Design the cover for the rear deck of a spraying drone. It surrounds the battery's opening, hides the arm bolts and carries a status lamp.

Datum in mm: x aft from the aircraft's middle, y sideways, z up from the deck.

- The battery, x = 103 to 191 and y = ±124, lifts straight out. Its connector hood overhangs aft to x = 243 within y = ±78, underside at z = 40. Under the hood the aircraft's socket stands 37 high, x = 204 to 234 and y = ±50.
- M3 threads in the deck at (191, ±180), (246, ±158) and (300, ±63).
- Bolt heads 4.3 high lie at (198, ±197), (253, ±176), (184, ±162) and (239, ±140). Those at (317, ±30) and (279, ±30) are sunk in wells, their tops 29 below the deck.
- The lamp is a self-adhesive plate, 24 × 60, with a plug boss 7 × 12 × 6 on its back. It must be seen from behind and above.
- A tank ends at x = 95; the deck ends at x = 340.
- Sun, pesticide, hosing; 0.3% scatter in shrinkage.
- 2,000 a year.

Three heights follow from what lies beneath and above. A collar round the battery rises to 36 mm, 4 under the connector hood. Two wings over the side arms' bolts are only 8 mm high. A hump behind reaches 42 and ends in a 46° slope, which shows the lamp to someone behind or above.

The cover is moulded in ASA, for sunlight, with a 2.2 mm wall and inside corners of 1.1. The battery's opening clears the pack by 2.4 mm or more at each side. It runs aft to x = 250, past the socket, and is open toward the tank, so the collar has three sides. The lamp's plug passes a window in the slope; it is cut vertically, so a pin in the mould forms it without a slide.

The widest screws are 359 mm apart, and 0.3% of that is 1.1 mm. Six slots, 4.4 × 3.6, point at the pattern's middle and allow 0.7 mm at each end. Screw heads sink into wells 7.2 mm across.

CAD program (build123d, mm):

```python
"""Tail cover. x and y are the brief's; z counts from the ground, and the deck is at TAIL_DECK = 682."""

from functools import cache
from math import cos, radians, sin, tan
from build123d import *

DRAFT = 0.6
END_ROTOR_X, FRONT_ROTOR_X, REAR_ROTOR_X, SIDE_ROTOR_Y = 852, -468, 502, 888
NOSE_Z, FRONT_Z, REAR_Z, TAIL_Z = 633, 599, 654, 621  # arm axes; the side arms fold past each other
FRONT_SWEEP = 20
REAR_SWEEP = 21.5
SIDE_REACH, END_REACH = 726, 507  # hinge to rotor
EAR_Y = 29.5
BAY_X = 97
OVER_ARM = 28
TAIL_DECK = REAR_Z + OVER_ARM
LAMP_X = 322
COVER_T = 2.2
COVER_SEAT = 3
COVER_BOSS_D = 10.6
COVER_WELL = 7.2
COVER_SLOT = (4.4, 3.6)  # each screw's slot points at the middle of its pattern, and takes up the scatter of shrinkage
TAIL_COVER_TOP, TAIL_WING_TOP, HUMP_TOP, TAIL_END = 718, 690, 724, 342
TAIL_WING = [(150, 169), (204, 233), (266, 213), (273, 148), (240, 130)]
TAIL_OPENING = [(80, 127), (220, 127), (250, 60)]
TAIL_SLOPE = ((308, HUMP_TOP), (340, 691))
TAIL_SCREW, WING_SCREW_X = (300, 63), -47
LAMP_WINDOW = (LAMP_X - 0.8, 8.4, 14)
UP, DOWN, ALONG, ACROSS = Vector(0, 0, 1), Vector(0, 0, -1), Vector(1, 0, 0), Vector(0, 1, 0)
CUT, KEEP = Mode.SUBTRACT, Mode.INTERSECT


def hinge_plane(rotor, heading, fold, reach):
    """An arm's hinge: x toward the rotor, y the way that it folds."""
    out = Vector(heading)
    return Plane(Vector(rotor) - out * reach, x_dir=out, z_dir=out.cross(Vector(fold)))


def side_hinge(x, z, sweep, side):
    s, c = sin(radians(sweep)), cos(radians(sweep))
    inward = -1 if x > 0 else 1
    return hinge_plane((x, side * SIDE_ROTOR_Y, z), (s, side * c, 0), (inward * c, -inward * side * s, 0), SIDE_REACH)


HINGES = {
    "nose": hinge_plane((-END_ROTOR_X, 0, NOSE_Z), -ALONG, DOWN, END_REACH),
    "front left": side_hinge(FRONT_ROTOR_X, FRONT_Z, -FRONT_SWEEP, -1),
    "rear left": side_hinge(REAR_ROTOR_X, REAR_Z, REAR_SWEEP, -1),
    "tail": hinge_plane((END_ROTOR_X, 0, TAIL_Z), ALONG, DOWN, END_REACH),
    "rear right": side_hinge(REAR_ROTOR_X, REAR_Z, REAR_SWEEP, 1),
    "front right": side_hinge(FRONT_ROTOR_X, FRONT_Z, -FRONT_SWEEP, 1),
}


def slope(angle):
    return tan(radians(angle))


def both(points):
    """The places on the right, and their twins on the left."""
    return [(x, s * y) for x, y in points for s in (1, -1)]


def whole(half):
    """An outline from its right half."""
    return half + [(x, -y) for x, y in reversed(half) if y]


def box(x0, x1, y0, y1):
    return [(x0, y0), (x1, y0), (x1, y1), (x0, y1)]


def inset(points, by):
    """The outline moved inward."""
    corners = list(zip(points[-1:] + points[:-1], points, points[1:] + points[:1]))
    sense = 1 if sum(b[0] * c[1] - c[0] * b[1] for _, b, c in corners) > 0 else -1
    moved = []
    for a, b, c in corners:
        m, n = (UP.cross(Vector(q) - Vector(p)).normalized() * sense for p, q in ((a, b), (b, c)))
        at = Vector(b) + (m + n) * (by / (1 + m.dot(n)))
        moved.append((at.X, at.Y))
    return moved


def sketch(points, on=Plane.XY, r=0):
    with BuildSketch(on) as drawn:
        Polygon(*points, align=None)
        if r:
            fillet(drawn.vertices(), r)
    return drawn.sketch


def pad(points, z0, z1, draft=0, r=0, on=Plane.XY, mode=Mode.ADD):
    """Extrudes an outline from z0 to z1; its sides lean in by draft on the way."""
    lean = abs(z1 - z0) * slope(draft)
    if not draft:
        return extrude(sketch(points, on.offset(z0), r), z1 - z0, dir=on.z_dir, mode=mode)
    return loft([sketch(points, on.offset(z0), r), sketch(inset(points, lean), on.offset(z1), r and max(r - lean, r / 4))], ruled=True, mode=mode)


def drafted(points, z0, z1, draft, on=Plane.XY, mode=Mode.ADD):
    """A pad with draft whose sides are true planes, for bodies whose corners are rounded afterward."""
    a, b = ([on.from_local_coords((x, y, z)) for x, y in outline] for outline, z in ((points, z0), (inset(points, abs(z1 - z0) * slope(draft)), z1)))
    add(Solid(Shell([Face(Wire.make_polygon(corners)) for corners in (a, b, *zip(a, a[1:] + a[:1], b[1:] + b[:1], b))])), mode=mode)


def pegs(places, d, z0, z1, draft=0, on=Plane.XY, mode=Mode.ADD):
    """Round bosses or holes, d across at z0, that narrow by draft toward z1."""
    length, way = abs(z1 - z0), on.z_dir * (1 if z1 > z0 else -1)
    starts = [Plane(on.from_local_coords((x, y, z0)), x_dir=on.x_dir, z_dir=way) for x, y in places]
    add([Solid.make_cone(d / 2, d / 2 - length * slope(draft), length, p) if draft else Solid.make_cylinder(d / 2, length, p) for p in starts], mode=mode)


def inside_corners(part):
    """The edges along which two faces meet in a hollow of more than 25 degrees."""
    met, corners = {}, []
    for face in part.faces():
        for edge in face.edges():
            normal = face.normal_at(edge @ 0.5)
            if edge in met and met[edge].cross(normal).dot(edge % 0.5) > 0 and met[edge].get_angle(normal) > 25:
                corners.append(edge)
            met[edge] = normal
    return ShapeList(corners)


def right_half():
    split(bisect_by=SIDE_VIEW, keep=Keep.BOTTOM)


def facet(a, b, c):
    """The face through three points, looking to the right."""
    normal = (Vector(b) - Vector(a)).cross(Vector(c) - Vector(a)).normalized()
    return Vector(a), normal if normal.Y > 0 else -normal


def faceted(faces, less=0):
    """A convex body, alike left and right, within faces (point, outward normal) that are moved in by less."""
    with BuildPart() as body:
        with Locations((0, 0, 600)):
            Box(1200, 800, 1000)
        for point, normal in faces:
            normal = Vector(normal).normalized()
            point = Vector(point) - normal * less
            for s in (1, -1) if normal.Y else (1,):
                split(bisect_by=Plane((point.X, s * point.Y, point.Z), z_dir=(normal.X, s * normal.Y, normal.Z)), keep=Keep.BOTTOM)
    return body.part


def plan(arm, points):
    """Points of an arm's hinge, seen from above; y runs across the arm."""
    hinge = HINGES[arm]
    across = hinge.y_dir if " " in arm else ACROSS
    return [((p := hinge.origin + hinge.x_dir * x + across * y).X, p.Y) for x, y in points]


SIDE_VIEW = Plane.XZ  # sketches in x and z; the normal is -y


def tail_cover_screws():
    return both(plan("rear right", [(WING_SCREW_X, EAR_Y), (WING_SCREW_X, -EAR_Y)]) + [TAIL_SCREW])


def cover_screw_holes(places, foot):
    """A well for each screw's head, and a slot through its floor; foot gives the height of the boss's end at x."""
    middle = Vector(sum(x for x, _ in places) / len(places), 0)
    for x, y in places:
        pegs([(x, y)], COVER_WELL, foot(x) + COVER_SEAT, 760, -DRAFT, mode=CUT)
        with BuildSketch(Plane((x, y, foot(x)), x_dir=Vector(x, y) - middle, z_dir=UP)) as slot:
            SlotOverall(*COVER_SLOT)
        extrude(slot.sketch, COVER_SEAT, mode=CUT)


def tail_cover_body(less):
    """The tail cover's outside, or with less the room in it: a collar round the battery, two wings and the hump for the lamp."""
    foot, (crest, lip) = (((0, 0, TAIL_DECK - less - bool(less)), DOWN)), TAIL_SLOPE
    collar = [foot, ((0, 0, TAIL_COVER_TOP), UP), ((BAY_X + 1, 0, TAIL_DECK), (-1, 0, slope(1.5))), ((302, 0, TAIL_DECK), (1, 0, 0.2)),
              facet((100, 171, TAIL_DECK), (260, 171, TAIL_DECK), (100, 150, TAIL_COVER_TOP)), facet((263, 171, TAIL_DECK), (303, 78, TAIL_DECK), (254, 150, TAIL_COVER_TOP))]
    hump = [foot, ((0, 0, HUMP_TOP), UP), ((240, 0, TAIL_DECK), (-1, 0, slope(1.5))), ((crest[0], 0, crest[1]), (crest[1] - lip[1], 0, lip[0] - crest[0])),
            facet((300, 80, TAIL_DECK), (332, 60, TAIL_DECK), (crest[0], 50, HUMP_TOP)), facet((332, 60, TAIL_DECK), (343, 0, TAIL_DECK), (341, 0, lip[1])),
            facet((250, 80, TAIL_DECK), (300, 80, TAIL_DECK), (300, 54, HUMP_TOP)), ((TAIL_END, 0, TAIL_DECK), (1, 0, 0.02))]
    with BuildPart() as body:
        add([faceted(collar, less), faceted(hump, less)])
        for s in (1, -1):
            drafted(inset([(x, s * y) for x, y in TAIL_WING], less), TAIL_DECK - bool(less), TAIL_WING_TOP - less, 10)
        drafted(inset(whole(TAIL_OPENING), -less), HUMP_TOP + 1, TAIL_DECK - 2, 1, mode=CUT)
    return body.part


def lamp_window():
    x, long, wide = LAMP_WINDOW
    with BuildPart() as window:
        pad(box(x - long / 2, x + long / 2, -wide / 2, wide / 2), TAIL_DECK + 15, HUMP_TOP, -DRAFT, r=1)
    return window.part


@cache
def make_tail_cover():
    with BuildPart() as bosses:
        pegs(tail_cover_screws(), COVER_BOSS_D, TAIL_DECK, HUMP_TOP, -DRAFT)
        add(tail_cover_body(COVER_T / 2), mode=KEEP)
    with BuildPart() as cover:
        add(tail_cover_body(0))
        add(tail_cover_body(COVER_T), mode=CUT)
        right_half()
        fillet([edge for edge in inside_corners(cover.part) if edge.length > 10], COVER_T / 2)
        mirror(about=SIDE_VIEW)
        add(bosses.part)
        cover_screw_holes(tail_cover_screws(), lambda x: TAIL_DECK)
        add(lamp_window(), mode=CUT)
    return cover.part


result = make_tail_cover()
```
